- One of two flat plates along a dog's flanks; it joins a rear-mounted wheelchair to the harness. 40 a year; the same plate must serve left and right.
- Datum: hip axis, x forward, z up.
- Hip pin: 8 mm pilot at the origin; M3 screws at (9.7, 2.3), (-5.5, 8.4) and (-6.0, -8.0); a 6 mm dowel at (7.9, -12.2).
- Servo: output axis at x = 61; case 40.4 × 20 mm, centred on (71.1, 0); ear screws of 2.5 mm on 49.5 × 10 mm. It slides 0.95 mm either way along x, and its lead goes in at the hip end.
- A box behind the plate backs it as far as x = 129. Its keys, 3.2 mm wide, reach up to 5.5 mm in from the top edge at x = 17 and 77.
- 25 mm straps pass round the plate at x = 122, 186, 223 and 270. The last pulls with up to 43 N in a run.
- Foam pads 15 mm wide, glued to the inner face behind the last three straps, hold the plate off the dog against their pull. On one of the two plates, four clips for the sensor's lead are glued to the inner face near the lower edge.
- A distance sensor hangs under the lower edge at x = 307.

A flat outline with many openings, forty times a year, suits the laser. Cast acrylic 5 mm thick cuts cleanly, and its paper stays on, but for the places where pads and clips are glued. Screw holes and pin seats are drilled afterwards in a jig, because they locate the leg.

The plate runs from x = -19 to 331, which takes in the hip flange and the sensor. It is 49 mm high at the front, and the lower edge rises by 5 mm towards the rear. The servo window is 42.4 × 20.5 mm, which allows the slide, with a 6 mm notch for the lead. Two notches 4 mm wide take the keys.

A 108 × 31 mm window saves 20 g and leaves bars 9 mm high above and below. With 43 N at the front strap they see about 19 MPa, against some 65 for acrylic. A smaller window lies near the front. Nothing is handed, so one plate fits both sides.

CAD program (CadQuery, mm):

```python
"""Side plate. Acrylic with its tan paper left on, but for the places of pads and lead clips; the hip axis is the origin, x points forward, and y points up (the brief's z)."""

import math
import cadquery as cq

SERVO_X = 61  # with the hip belt tight
ANCHOR_PIN_D = 6
ANCHOR_R, ANCHOR_LEAN = 14.5, 33  # the 6 mm dowel: distance from the hip axis, and degrees ahead of plumb
EYE_PLAY = 0.1
ANCHOR_BORE = ANCHOR_PIN_D + EYE_PLAY
ANCHOR = (ANCHOR_R * math.sin(math.radians(ANCHOR_LEAN)), -ANCHOR_R * math.cos(math.radians(ANCHOR_LEAN)))  # from the hip axis
PLATE_T = 5
PLATE_REAR, PLATE_L = -19, 350
PLATE_FRONT = PLATE_REAR + PLATE_L
PLATE_TOP, PLATE_BOTTOM, PLATE_HEEL, PLATE_KNEE = 22, -27, -22, 105  # the lower edge rises from x = PLATE_KNEE to the heel
LONG_WINDOW = (133, 241, -18, 13)  # x from, x to, z from, z to
SHORT_WINDOW = (283, 309, -11, 3)
NOTCHES, NOTCH_W, NOTCH_DEPTH = (17, 77), 4, 6
SERVO_WINDOW, LEAD_NOTCH = (42.4, 20.5), (6, 4.4)  # the servo slides 0.95 each way to set its belt; depth and width of the notch for its lead
HIP_PCD = 20
HIP_SCREW_TURN = 70
PILOT_D = 8
SERVO_CL = 40.4
SERVO_HX = 49.5
SERVO_HY = 10
SERVO_AX = 10.1
SERVO_MID = SERVO_X + SERVO_CL / 2 - SERVO_AX
SERVO_SCREW_D = 2.5  # thin, so that the ears can slide
SERVO_SCREWS = [(SERVO_MID + u * SERVO_HX / 2, v * SERVO_HY / 2) for u in (-1, 1) for v in (-1, 1)]
BAY_FROM = SERVO_MID - SERVO_WINDOW[0] / 2
PIN_CLOCK = ANCHOR_LEAN - 90
HIP_SCREWS = [(HIP_PCD / 2 * math.cos(math.radians(a + PIN_CLOCK)), HIP_PCD / 2 * math.sin(math.radians(a + PIN_CLOCK))) for a in (HIP_SCREW_TURN, 180, -HIP_SCREW_TURN)]


def lead_notch():
    """At the hip end of the servo's window: the lead goes in with the servo, bent alongside its case."""
    return cq.Workplane("XY").center(BAY_FROM, 0).slot2D(2 * LEAD_NOTCH[0], LEAD_NOTCH[1]).extrude(PLATE_T)


def rounded_window(x, y, width, height, radius):
    return cq.Workplane("XY").center(x, y).rect(width, height).extrude(PLATE_T).edges("|Z").fillet(radius)


plate = (
    cq.Workplane("XY")
    .polyline([(PLATE_REAR, PLATE_HEEL), (PLATE_KNEE, PLATE_BOTTOM), (PLATE_FRONT, PLATE_BOTTOM), (PLATE_FRONT, PLATE_TOP), (PLATE_REAR, PLATE_TOP)])
    .close()
    .extrude(PLATE_T)
    .edges("|Z and (<X or >X)")
    .fillet(1.5)
)
for x0, x1, z0, z1 in (LONG_WINDOW, SHORT_WINDOW):
    plate = plate.cut(rounded_window((x0 + x1) / 2, (z0 + z1) / 2, x1 - x0, z1 - z0, 2.5))
for x in NOTCHES:
    plate = plate.cut(rounded_window(x, PLATE_TOP, NOTCH_W, 2 * NOTCH_DEPTH, 0.5))
plate = plate.cut(rounded_window(SERVO_MID, 0, *SERVO_WINDOW, 1))  # window for a standard servo
plate = plate.cut(lead_notch())

result = (
    plate.faces(">Z")
    .workplane(origin=(0, 0, 0))
    .pushPoints([(0, 0)])
    .hole(PILOT_D)
    .pushPoints([ANCHOR])
    .hole(ANCHOR_BORE)
    .pushPoints(HIP_SCREWS)
    .hole(3.4)
    .pushPoints(SERVO_SCREWS)
    .hole(SERVO_SCREW_D + 0.2)
)
```
